A walk-on cover of 3 mm sheet on the base of a motion simulator has tips that reach beyond its main supports, and each tip needs something under it. Measured from the inner face and top of the tie beam beside it, the sheet lies level with the top and its edge is 179 mm out; the beam is 40 mm thick and has a 9 mm cross hole 20 mm below the top, and the floor is 110 mm down. Someone may step on the tip with 800 N, indoors and dry, and twelve are needed a year, four for each machine.

The tip needs a short cantilever that is flush with the tie's top. I saw 160 mm of 40 × 40 slotted profile in 6063-T6, which ends 19 mm short of the sheet's edge and so stays out of sight. Its middle core falls 20 mm below the top, in line with the tie's hole, so one M8 screw through the tie can hold it. Only that end is tapped, 26 mm deep.

With 800 N at the sheet's edge the moment is 800 × 0.179 = 143 N m. The stub pries about its lower edge, 20 mm under the screw, which pulls the screw with 7.2 kN. A tightened M8 screw holds that. No foot is needed on the uneven floor, and the part costs a saw cut and one thread.

The part in CadQuery (millimetres):

```python
"""Stub. Its origin is its middle, with z up: the tapped end meets the tie's inner face at x = 80, and the tie's top is at z = 20."""

import cadquery as cq

GRID = 40
PROFILE_CORNER = 3
CORE = 6.8
SLOT = 8
SLOT_LIP = 3.5
SLOT_WIDE = 20
SLOT_DEEP = 12.5
PROFILE_WALL = 2
CORE_THREAD = 26
THREAD = 8
STUB_LONG = 160

half, under, floor = GRID / 2, GRID / 2 - SLOT_LIP, GRID / 2 - SLOT_DEEP
shoulder = SLOT_WIDE / 2 + PROFILE_WALL
chamber = half - PROFILE_WALL - shoulder
chamber_pitch = GRID - 2 * PROFILE_WALL - chamber

# Slotted profile, across x
side = [(half + 1, SLOT / 2), (under, SLOT / 2), (under, SLOT_WIDE / 2), (shoulder, SLOT_WIDE / 2), (floor, floor - PROFILE_WALL)]
slot = (
    cq.Workplane("YZ")
    .polyline(side + [(u, -v) for u, v in side[::-1]])
    .close()
    .extrude(STUB_LONG / 2, both=True)
)
chambers = (
    cq.Workplane("YZ")
    .rarray(chamber_pitch, chamber_pitch, 2, 2)
    .rect(chamber, chamber)
    .extrude(STUB_LONG / 2, both=True)
)

# Threads at the major diameter
result = (
    cq.Workplane("XY")
    .box(STUB_LONG, GRID, GRID)
    .edges("|X")
    .fillet(PROFILE_CORNER)
    .faces(">X")
    .workplane(origin=(0, 0, 0))
    .cboreHole(CORE, THREAD, CORE_THREAD)
    .cut(chambers)
)
for turn in range(0, 360, 90):
    result = result.cut(slot.rotate((0, 0, 0), (1, 0, 0), turn))
```
